Drives the innermost sleeve of a hollow robot wrist. Datum: sleeve's end face, z = 0, z pointing away from the sleeve.

- Pinion: module 1.5, 18 teeth, 20°, centre 76.5 mm from the axis, teeth from z = −1 to 13.
- Sleeve: Ø90 outside, bore 70, ten M4 threads on Ø81 at 18° and every 36°.
- On the sleeve, a stack of bearing inner rings and shims, Ø95 outside, ends at z = −14.5. It must be nipped by 0.02 mm.
- Another gear with a 101 mm bore turns round the sleeve, up to z = −3.
- A fixed seal for Ø94 sits at z = 13 to 19; a fixed wall stands at z = 22.
- Hoses need the 70 mm bore clear.
- Peak torque 190 N m; play in the mesh at most 0.06 mm.
- Runs in grease. 300 a year.

The centre distance fixes the teeth: 2 × 76.5 / 1.5 − 18 = 84. At the peak they carry 190 / 0.063 = 3.0 kN on a 12 mm face, so I choose 16MnCr5, hobbed and case-hardened. Hardening distorts it, and 0.06 mm of play allows little run-out, so the teeth are ground afterwards.

One piece does three jobs. In front, a collar of Ø95 passes through the other gear's bore. Its Ø90.01 bore centres the gear on the sleeve, and its 14.52 mm length gives the bearing stack its 0.02 nip. Behind the teeth, a ground Ø94 neck 9 mm long is the seal's track, with a short lead-in; it ends 1 mm before the wall.

The screw heads sink into counterbores through that neck. Ten M4 at 4 kN hold 10 × 4 × 0.15 × 0.0405 = 0.243 kN m by friction, above the peak.

The model, in CadQuery:

```python
"""J7 ring gear. The sleeve's end face, the brief's datum, is at z = -206 here, and z points toward the sleeve, against the brief's."""

import math
import cadquery as cq

GROUND_PLAY = 0.01
BORE = 70
INNER_BEARING = (90, 106, 8)
BUSH_SEAL = (94, 106, 6)
WRIST_MODULE = 1.5
RING_WIDE = 12
TEETH = 84
FRONT = -206
J6_FRONT = -191
SPUR_BACKLASH = 0.03
SHIM = 0.5
NIP = 0.02
SHIM_ROOM = SHIM - NIP
BOLT_PCD, BOLTS, GRIP = 81, 10, 7.5
BOLT_HOLE, BOLT_SINK = 4.5, 8


def flank_point(module, teeth, backlash, r, side, tooth):
    """A point on an involute tooth of 20 degrees; tooth 0 is on the x axis."""
    angle = math.radians(20)
    roll = math.acos(min(module * teeth / 2 * math.cos(angle) / r, 1))
    half = (math.pi / 2 - backlash / module) / teeth + math.tan(angle) - angle - math.tan(roll) + roll
    turn = 2 * math.pi * tooth / teeth + side * half
    return r * math.cos(turn), r * math.sin(turn)


def gear_outline(workplane, module, teeth, backlash):
    pitch = module * teeth / 2
    root, tip = pitch - 1.25 * module, pitch + module
    radii = [root, (root + pitch) / 2, pitch, (pitch + tip) / 2, tip]
    outline = workplane.moveTo(*flank_point(module, teeth, backlash, root, -1, 0))
    for k in range(teeth):
        rise, fall = ([flank_point(module, teeth, backlash, r, side, k) for r in radii] for side in (-1, 1))
        outline = (
            outline.spline(rise[1:], includeCurrent=True)
            .lineTo(*fall[-1])
            .spline(fall[-2::-1], includeCurrent=True)
            .lineTo(*flank_point(module, teeth, backlash, root, -1, k + 1))
        )
    return outline.close()


def turned(*corners):
    """A solid of revolution about Z through corners (r, z)."""
    return cq.Workplane("XZ").polyline(corners).close().revolve(360, (0, 0, 0), (0, 1, 0))


back = FRONT - RING_WIDE
track_end = back - (BUSH_SEAL[2] + 3)  # the seal's track is behind the teeth
hub_end = J6_FRONT - SHIM_ROOM
hole, seal = BORE / 2, BUSH_SEAL[0] / 2
r = (INNER_BEARING[0] + GROUND_PLAY) / 2

track = turned(
    (hole + 0.5, track_end),
    (seal - 1, track_end),
    (seal, track_end + 2),
    (seal, back),
    (hole, back),
    (hole, track_end + 0.5),
)
hub = turned((47.5, FRONT), (47.5, hub_end), (r + 0.4, hub_end), (r, hub_end - 0.4), (r, FRONT))

blank = cq.Workplane("XY", origin=(0, 0, back)).circle(hole)
gear = gear_outline(blank, WRIST_MODULE, TEETH, SPUR_BACKLASH).extrude(RING_WIDE)

result = (
    gear.union(track)
    .union(hub)
    .faces("<Z")
    .workplane(origin=(0, 0, 0))
    .polarArray(BOLT_PCD / 2, 180 / BOLTS, 360, BOLTS)
    .cboreHole(BOLT_HOLE, BOLT_SINK, FRONT - GRIP - track_end)
)
```
